- Forms the hose thread at the outlet of a fire monitor, where crews screw nozzles on and off by hand.
- Datum: the outlet face of a cast aluminium elbow, z = 0, positive outward.
- Elbow: M94 x 1.5 internal thread, 14 mm deep; 104 mm outside diameter.
- Nozzle: a hard-anodised aluminium coupling with a female G 3 1/2 thread, 100.33 mm, from z = 9 to 26. Its rubber gasket, up to 102 mm across, must be pressed by a face at z = 27.8.
- The nozzle's own bore is 85 mm.
- 16 bar over the gasket's area pulls with up to 13 kN.
- Wet, outdoors; 300 a year.

A thread used this often wears, and aluminium on aluminium can seize. Brass runs well against the anodised coupling, and a separate ring can be replaced without scrapping the elbow. It is turned and threaded from hollow bar.

The inner end screws 13 mm into the elbow, and a 103 mm flange, 3 mm thick, stops it on the face. Neither the parallel thread nor the bare flange is watertight, so the inner thread is fitted with medium-strength anaerobic sealant. It holds the water in, keeps the ring from turning out with the nozzle, and keeps the wet from between brass and aluminium, where it would corrode the elbow's thread. The hose thread runs from z = 7 to the end at 27.8, where the flat face presses the gasket. A neck of 96.8 mm behind it gives the threading tool its run-out.

The bore is 85 mm, so the water meets no step into the nozzle. The thinnest wall is 3.3 mm, at the relief behind the inner thread. Its section is π × (45.8² − 42.5²) = 915 mm², so 13 kN makes 14 MPa, which is little for brass.

The part in build123d (millimetres):

```python
"""Outlet ring. The elbow's outlet face, z = 0 in the brief, lies at z = 104 here."""

from build123d import *

OUTLET_R = 52
OUTLET_Z = 104
OUTLET_BORE_R = 42.5
RING_THREAD = (94, 1.5)
HOSE_THREAD = (100.33, 2.309)
RING_END = 131.8


def outline(points, plane=Plane.XY):
    clockwise = sum((b[0] - a[0]) * (b[1] + a[1]) for a, b in zip(points, [*points[1:], points[0]])) > 0
    with BuildSketch(plane) as sketch:
        with BuildLine():
            Polyline(*(points[::-1] if clockwise else points), close=True)
        make_face()
    return sketch.sketch


def spin(points, mode=Mode.ADD, place=Location()):
    """Revolves a half section of (radius, z) points about the z axis of place."""
    revolve(place * outline(points, Plane.XZ), Axis.Z.located(place), mode=mode)


def cored(points):
    """Closes a contour to the axis."""
    return [(0, points[0][1]), *points, (0, points[-1][1])]


def eased(r, start, end, edge=0.5):
    """A cylinder's contour with both edges broken; a negative edge for a bore."""
    return [(r - edge, start), (r, start + abs(edge)), (r, end - abs(edge)), (r - edge, end)]


RING_START = OUTLET_Z - 13
RING_OUTSIDE = [(RING_THREAD[0] / 2 - 1, RING_START), (RING_THREAD[0] / 2, RING_START + 1), (RING_THREAD[0] / 2, OUTLET_Z - 3), (45.8, OUTLET_Z - 3), (45.8, OUTLET_Z),
                *eased(OUTLET_R - 0.5, OUTLET_Z, OUTLET_Z + 3), (48.4, OUTLET_Z + 3), (48.4, OUTLET_Z + 7), (HOSE_THREAD[0] / 2, OUTLET_Z + 7),
                (HOSE_THREAD[0] / 2, RING_END - 1.5), (HOSE_THREAD[0] / 2 - 1.5, RING_END)]
RING_INSIDE = eased(OUTLET_BORE_R, RING_START, RING_END, -0.5)
outside = RING_OUTSIDE
inside = RING_INSIDE

with BuildPart() as piece:
    spin([*outside, *inside[::-1]] if inside else cored(outside))

result = piece.part
```
